The lid of our large vacuum valve has to carry its air cylinder. Datum is the face on which the lid lies; up is positive.

Below is a ring with a 168 mm throat, an O-ring groove from 174 to 182.8 mm diameter, and eight M6 threads on 194 mm, the first at 22.5°. The cylinder's 116 mm square base sits at +13 mm. Its four M10 screws, on a 94 mm square, project 10 mm. A 32 mm stem passes through the middle. The stem's bellows hangs from a plate that seals at −8 mm, bolted with six M5 on 73 mm. Air inside that bellows must escape as the stem moves.

Shutting thrust lifts the cylinder with 3.9 kN. High vacuum lies below, outside the bellows. Forty a year.

I turn it from a 304 disc, because its underside faces the vacuum. The flange is 212 mm across and 13 mm thick. A 167.7 mm spigot, 8 mm deep, centres it in the throat and brings the middle to 21 mm.

That depth is needed for the threads. The M10 holes are blind and drilled about 18 mm deep, so none pierces the vacuum wall. The M5 holes from below are blind too.

Eight M6 screws share the 3.9 kN at about 490 N each, with their heads sunk in the flange. Where the flange thins beside the spigot, bending is only some 4 MPa.

The stem hole is 34 mm, 1 mm clear all round. From it a slot 6.35 mm wide and 1.5 mm deep runs out under the cylinder to beyond its edge, so the bellows can breathe. The sealing faces stay plain, as the grooves are in the neighbours.

The part in CadQuery (millimetres):

```python
"""Valve bonnet."""

import math
import cadquery as cq

CLEAR = {3: 3.4, 4: 4.5, 5: 5.5, 6: 6.6, 8: 9, 10: 11}
COUNTERBORE = {4: 7.5, 6: 11}
PITCH = {3: 0.5, 4: 0.7, 5: 0.8, 6: 1, 8: 1.25, 10: 1.5}
BONNET_D, BONNET_T, BONNET_PCD, BONNET_SPIGOT, THROAT_BORE = 212, 13, 194, 8, 168
STEM_D = 32
CYLINDER_TAP = 10
STEM_PLATE_TAP = 8
BREATHER_W, BREATHER_DEEP, BREATHER_YS = 6.35, 1.5, (15, 62)  # lets the air out of the stem's bellows, behind the cylinder
STEM_PLATE_PCD = 73
CYLINDER_HOLES = 94


def polar(r, angle):
    return r * math.cos(math.radians(angle)), r * math.sin(math.radians(angle))


def circle_of(pcd, count, start=0):
    return [polar(pcd / 2, start + 360 * k / count) for k in range(count)]


def tap_depths(d, length):
    """How deep tap and drill go for so much full thread."""
    return round(length + 2 * PITCH[d], 1), round(length + 3.5 * PITCH[d] + 0.3 * d, 1)


def blind_threads(body, face, points, d, length):
    """Tapped holes that go into the selected face."""
    tap, drill = tap_depths(d, length)
    for diameter, depth in ((d, tap), (round(d - PITCH[d], 1), drill)):
        body = body.faces(face).workplane(origin=(0, 0, 0)).pushPoints(points).hole(diameter, depth)
    return body


def bonnet_screws():
    return circle_of(BONNET_PCD, 8, 22.5)


bonnet = (
    cq.Workplane("XY")
    .circle(BONNET_D / 2)
    .extrude(BONNET_T)
    .faces(">Z")
    .edges()
    .chamfer(1)
    .faces("<Z")
    .workplane(origin=(0, 0, 0))
    .circle((THROAT_BORE - 0.3) / 2)
    .extrude(BONNET_SPIGOT)
    .faces(">Z")
    .workplane(origin=(0, 0, 0))
    .hole(STEM_D + 2)
    .faces(">Z")
    .workplane(origin=(0, 0, 0))
    .pushPoints(bonnet_screws())
    .cboreHole(CLEAR[6], COUNTERBORE[6], BONNET_T / 2)
)
cylinder_holes = [(u * CYLINDER_HOLES / 2, v * CYLINDER_HOLES / 2) for u in (-1, 1) for v in (-1, 1)]
bonnet = blind_threads(bonnet, ">Z", cylinder_holes, 10, CYLINDER_TAP)
bonnet = (
    bonnet.faces(">Z")
    .workplane(origin=(0, 0, 0))
    .center(0, sum(BREATHER_YS) / 2)
    .slot2D(BREATHER_YS[1] - BREATHER_YS[0] + BREATHER_W, BREATHER_W, 90)
    .cutBlind(-BREATHER_DEEP)
)
bonnet = blind_threads(bonnet, "<Z", circle_of(STEM_PLATE_PCD, 6), 5, STEM_PLATE_TAP)

result = bonnet
```
